A child wires this battery toy without solder or tools. The bare end of a lead is hooked through an eye in a metal tag, and a separate piece must then hold it there and press it against the metal.

Measured from the wall that the tag comes out of:
- the tag is 3 mm wide, 0.4 mm thick, and ends at 3.2 mm with rounded corners;
- the eye, 1.2 mm across, is centred at 1.7 mm and must end up covered;
- the next part of the toy begins at 4 mm;
- a floor lies 5 mm below the tag's middle.

The lead is 1.2 mm over its insulation and leaves along the tag. It carries 2.2 A at most, and the joint can be undone again. Each toy has two such joints, so 60,000 pieces a year are needed.

Pressure has to come from the piece itself, so I use a short rubber tube, stretched over tag and strands. It is cut from extruded tube and needs no mould.

The bore is 2.0 mm, 6.3 mm round. The bare tag measures 6.8 mm round, so the rubber is stretched by 8% before the strands add their share. It therefore presses them onto both faces of the tag, yet a child can still push it on.

A length of 3.0 mm covers the eye and nearly the whole tag, and stays 1 mm clear of the next part. The outside is 4.4 mm: a wall of 1.2 mm gives grip to fingers and force to the clamp, and the floor is still well clear. Rubber also insulates the joint. Pulled off, it can be used again.

The part in CadQuery (millimetres):

```python
"""Lead sleeve."""

import cadquery as cq

LEAD_SLEEVE = (4.4, 2.0, 3.0)


def ring(outer, bore, long):
    return cq.Workplane("XY").circle(outer / 2).circle(bore / 2).extrude(long)


result = ring(*LEAD_SLEEVE)
```
